Each finger of an underwater gripper swings about one of these pins. The aluminium fork that holds it is 56 mm wide outside, with a 35 mm slot in the middle and 10 mm reamed holes through both arms; the steel finger in the slot is 34 mm wide and has a 10.1 mm bore. The finger turns through about 38 degrees and loads the pin with about 8 kN when the jaw closes at full pressure. Sand and sea water get in, and a crew must be able to take the finger off on deck. The yearly need is 24.

The pin should stand still in the aluminium and let the finger turn on it; otherwise the soft fork wears. So the first 9 mm under the head are 10.04 mm in diameter and press into the fork's first arm, which is 10.5 mm thick. The rest is ground to 9.95 mm. It slides through the far arm and leaves the finger 0.15 mm of play.

Bending governs. With 8 kN spread over the finger's 34 mm, and the arms' middles 45.5 mm apart, the moment is 8 x (45.5 / 4 - 34 / 8) = 57 N m, or about 590 MPa. Soft 316 yields at 205 MPa and would bend, so I choose 420 stainless, tempered to 30 HRC, and hard-chrome it against wear by sand.

A head of 15 x 2.5 mm stops it at one side. At the other, a groove just outside the 56 mm fork takes a standard circlip for a 10 mm shaft. With the clip off, the pin is driven out from that end. It is turned from bar, supported by the tailstock because it is slender.

The model, in build123d:

```python
"""Finger pin."""

from collections import defaultdict, namedtuple
from build123d import *

STANDING = (Align.CENTER, Align.CENTER, Align.MIN)
RUN = 0.05  # comes off a shaft that runs or slides in its hole
LEAD = 0.5  # lead-in chamfer
Drilling = namedtuple("Drilling", "kind at along d depth pitch through sink")


def drilled(at, along, d, depth, through=True, sink=0):
    return Drilling("drill", at, along, d, depth, 0, through, sink)


def against(way):
    return tuple(-v for v in way)


def groove(d, floor, z, width):
    """Four points of a profile: a groove about z in the diameter d."""
    return [(d, z - width / 2), (floor, z - width / 2), (floor, z + width / 2), (d, z + width / 2)]


CLIP10 = (9.6, 1, 1.8, 3.3, 2.4)
PIN_HEAD_T = 2.5
CLIP_SLOT = 1.5
PIN_TAIL = 1.5
PIN_SEAT_L, PIN_TIGHT = 9, 0.04  # a pin is pressed in under its head, so that the finger turns on it and it doesn't turn in the fork
Pin = namedtuple("Pin", "name d head clip grip play")  # grip: the fork's width; play: for what the fork may be too wide
PALM_W = 56
JAW_PIN = 10
FINGER_PIN = Pin("Finger pin", JAW_PIN, 15, CLIP10, PALM_W, 0)


def far_mouths(holes):
    """The lead-ins where reamed holes come out."""
    return [drilled(tuple(Vector(h.at) + Vector(h.along) * h.depth), against(h.along), h.d, LEAD, sink=h.sink) for h in holes if h.kind == "ream" and h.through and h.sink]


def make_holes(holes):
    """Drills, reams and taps the part that is being built. A blind thread has three pitches of core hole below it."""
    alike = defaultdict(list)
    for hole in [*holes, *far_mouths(holes)]:
        alike[hole.d, hole.depth, hole.pitch * (not hole.through), hole.sink].append(Plane(hole.at, z_dir=hole.along))
    for (d, depth, pitch, sink), mouths in alike.items():
        with Locations(*mouths):
            Cylinder(d / 2, depth, align=STANDING, mode=Mode.SUBTRACT)
            if pitch:
                Cylinder(round(d - pitch, 1) / 2, depth + 3 * pitch, align=STANDING, mode=Mode.SUBTRACT)
            if sink:
                Cone(sink / 2, 0, sink / 2, align=STANDING, mode=Mode.SUBTRACT)


def half_section(outside, inside):
    """The sketch of a turned piece. Both lists run up z as (diameter, z); a third number is the radius of an arc to that point."""
    inside = inside or [(0, outside[0][1]), (0, outside[-1][1])]
    with BuildSketch(Plane.XZ) as section:
        with BuildLine():
            ring = outside + inside[::-1] + outside[:1]
            for a, b in zip(ring, ring[1:]):
                start, end = (a[0] / 2, a[1]), (b[0] / 2, b[1])
                if len(b) > 2:
                    RadiusArc(start, end, -b[2])
                elif start != end:
                    Line(start, end)
        make_face()
    return section.sketch


def pin_profile(pin):
    d, seat, grip = pin.d - RUN, pin.d + PIN_TIGHT, pin.grip + pin.play
    end = grip + CLIP_SLOT + PIN_TAIL
    return [(pin.head - 2, -PIN_HEAD_T), (pin.head, 1 - PIN_HEAD_T), (pin.head, 0), (seat, 0), (seat, PIN_SEAT_L), (d, PIN_SEAT_L), *groove(d, pin.clip[0], grip + CLIP_SLOT / 2, CLIP_SLOT), (d, end - LEAD), (d - 1, end)], []


profile = pin_profile(FINGER_PIN)
holes = ()

with BuildPart() as piece:
    revolve(half_section(*profile), Axis.Z)
    make_holes(holes)

result = piece.part
```
